Keeps a motor coil off the end of a stator tooth. Heights count from the end of the iron, distances from the motor axis.
- Tooth: 14 wide, from 55.5 to 72 out.
- A 0.5 slot liner lies on each flank and stands 2.5 out of the iron, its inner face 7 from the tooth's middle.
- Coil: 78 turns of 1 mm wire pulled tight over the tooth, piling up to 8 high; it must not slide inward or outward.
- At one end of the stack a 1.6 thick circuit board rests 12.5 up. It has 2.0 holes 14 to each side of the tooth's middle, 73 out.
- Room: from 53.5 to 77 out; neighbouring teeth every 30°.
- 250 V, with 2.5 of creepage to the iron; about 123 °C.
- 288,000 a year, one at each end of every tooth.

Thin walls, fine posts and 288,000 a year mean injection moulding. PBT with 30% glass is stiff enough for the wire's pull. The plain grade burns, so it must be a flame-retardant one, UL 94 V-0. At 123 °C it has little margin, so heat ageing needs a test.

A saddle 13.9 wide drops between the standing ends of the two liners, which locate it. A 1 mm radius for the wire's bend, set on these flanks, would not spare the wire a sharp edge: the liners' ends stand 0.55 outside them, and the tight wire would turn about 50° over those ends. So from a height of 2.7 up the saddle widens to a ledge 15.1 wide, which covers the liners' ends even when the saddle has shifted by its 0.05 of play. The saddle is 3.8 thick: 2.5 for the creepage, 0.2 to clear the liners' ends, 0.1 of straight edge on the ledge, then the 1 mm radius.

Two cheeks, 1.9 thick and 12.5 high, hold the coil. A pile of 8 on the saddle reaches 11.8, so the board rests on the cheeks and not on the wire. The inner cheek is 26 wide, the outer 34, as the space between teeth grows outward.

Two 1.5 posts, 2.5 high, pass through the board's holes. The mould parts at the ledge's underside, and the cheeks have 0.6° of draft both ways from there. The wire lies against the ledge's lower edge, so that edge must be free of flash.

The model, in build123d:

```python
"""Tooth insulator. Caps one end of the tooth that points along +y, located between the ends of two liners; z = 0 lies on the stack."""

from build123d import *

RESIN_DRAFT = 0.6
TOOTH_W = 14
SHOE_AT = 55.5
YOKE_AT = 72
CREEPAGE = 2.5  # IEC 60664-1 at 250 V: the liners stand out of the stack by so much
LINER_T = 0.5
SADDLE_R, SADDLE_PLAY = 1, 0.05
LEDGE_AT = CREEPAGE + 0.2  # clear of the liners' ends
LEDGE_W = TOOTH_W + 2 * (LINER_T + SADDLE_PLAY)  # covers them wherever the saddle lies in its play
SADDLE_T = LEDGE_AT + 0.1 + SADDLE_R
CHEEK_T, CHEEK_H, CHEEK_W = 1.9, 12.5, (26, 34)
POST_D = 1.5
POST_H = 2.5
POST_SPAN = 28
POST_AT = YOKE_AT + SADDLE_PLAY + CHEEK_T / 2
POSTS = ((-POST_SPAN / 2, POST_AT), (POST_SPAN / 2, POST_AT))


def discs(places, diameter, z):
    with BuildSketch(Plane.XY.offset(z)) as sketch:
        with Locations(*places):
            Circle(diameter / 2)
    return sketch.sketch


with BuildPart() as cap:
    for across, low, high in ((TOOTH_W - 2 * SADDLE_PLAY, 0, LEDGE_AT), (LEDGE_W, LEDGE_AT, SADDLE_T)):
        with Locations((0, (SHOE_AT + YOKE_AT) / 2, (low + high) / 2)):
            Box(across, YOKE_AT - SHOE_AT + CHEEK_T, high - low)
    fillet(cap.edges().filter_by(Axis.Y).group_by(Axis.Z)[-1], SADDLE_R)
    with BuildSketch(Plane.XY.offset(LEDGE_AT)) as cheeks:  # the mould parts at this height
        for across, at in zip(CHEEK_W, (SHOE_AT - SADDLE_PLAY - CHEEK_T / 2, POST_AT)):
            with Locations((0, at)):
                RectangleRounded(across, CHEEK_T, 0.6)
    extrude(amount=CHEEK_H - LEDGE_AT, taper=RESIN_DRAFT)
    extrude(cheeks.sketch, LEDGE_AT, dir=(0, 0, -1), taper=RESIN_DRAFT)
    extrude(discs(POSTS, POST_D, CHEEK_H), POST_H, taper=2)

result = cap.part
```
